In a robot vacuum the sweeping roller plugs into its gearbox, and owners pull it out to cut off hair. This gear drives it. 50,000 a year.

Datum: the gear's face toward the roller; z away from the roller.

- Roller end: a 4.6 mm square with a tapered tip that reaches z 0.3. It enters at a slight tilt.
- Driving pinion: 12 teeth, module 0.6, 20 degrees, profile shift +0.3, axis 16.2 mm away, teeth over z 0 to 3.3.
- Gearbox wall: a round hole of 10.4 mm, z -5.7 to -3.7. Hair should find little gap there.
- Ball bearing 4 x 9 x 4 mm, z 3.9 to 7.9; only its inner ring may be touched.
- 850 rpm; torque 0.25 N m before the motor is shut off.
- Grease inside, wet dust outside.

The pinion's distance gives 42 teeth, shifted in by 0.3. At a jam the teeth carry 0.25 N m / 12.6 mm = 20 N, about 25 MPa on a 3.3 mm rim, which PA6 bears for the moment before the motor stops.

A 10 mm boss reaches 5.6 mm toward the roller and fills the hole in the wall to within 0.3 mm all round, which leaves hair little room. In it is the socket, 5.0 mm wide at its mouth and 6.6 mm deep. The 0.4 mm of play lets the roller go in tilted. At the corners 1.4 mm of wall remains.

On the other side a 4.03 mm stub is pressed into the bearing, and a 5.4 mm shoulder, 0.6 mm high, meets only the inner ring. Between socket and stub 2.9 mm stay solid, shoulder included. Gear, socket and stub in one injection moulding need no joint, and teeth and socket lie in the same half of the mould.

CAD program (CadQuery, mm):

```python
"""Socket gear."""

import math
import cadquery as cq

DRAFT = 0.6
GRIP = 0.06  # interference of a pressed seat
MODULE, PRESSURE, BACKLASH, SHIFT = 0.6, 20, 0.08, 0.3
SOCKET_TEETH = 42
LAYER = 3.3
SQUARE = 4.6


def polar(r, angle):
    return r * math.cos(math.radians(angle)), r * math.sin(math.radians(angle))


def gear_outline(teeth):
    """Involute spur teeth, the first on +x; wheels are shifted in."""
    shift, alpha = -SHIFT, math.radians(PRESSURE)
    pitch = MODULE * teeth / 2
    base, tip, root = pitch * math.cos(alpha), pitch + MODULE * (1 + shift), pitch - MODULE * (1.25 - shift)
    middle = (root + 2 * tip) / 3

    def involute(a):
        return math.tan(a) - a

    def half(r):
        thickness = (math.pi / 2 + 2 * shift * math.tan(alpha) - BACKLASH / MODULE) / teeth
        return math.degrees(thickness + involute(alpha) - involute(math.acos(min(base / r, 1))))

    wire = cq.Workplane("XY").moveTo(*polar(root, -half(root)))
    for k in range(teeth):
        a = k * 360 / teeth
        if k:
            wire = wire.lineTo(*polar(root, a - half(root)))
        wire = (
            wire.threePointArc(polar(middle, a - half(middle)), polar(tip, a - half(tip)))
            .lineTo(*polar(tip, a + half(tip)))
            .threePointArc(polar(middle, a + half(middle)), polar(root, a + half(root)))
        )
    return wire.close()


def make_socket_gear():
    """Drives the roller's square end; its stub runs in the ball bearing."""
    stub = (4 + GRIP / 2) / 2
    top = LAYER + 4.6
    hub = (
        cq.Workplane("XZ")
        .polyline([
            (0, -5.6),
            (5 - 5.6 * math.tan(math.radians(DRAFT)), -5.6),
            (5, 0),
            (2.7, 0),
            (2.7, LAYER + 0.6),
            (stub, LAYER + 0.6),
            (stub, top - 0.3),
            (stub - 0.3, top),
            (0, top),
        ])
        .close()
        .revolve(360, (0, 0, 0), (0, 1, 0))
    )
    socket = (
        cq.Workplane("XY", origin=(0, 0, -5.6))
        .rect(SQUARE + 0.4, SQUARE + 0.4)
        .extrude(5.6 + 1, taper=DRAFT)
    )
    return gear_outline(SOCKET_TEETH).extrude(LAYER).union(hub).cut(socket)


result = make_socket_gear()
```
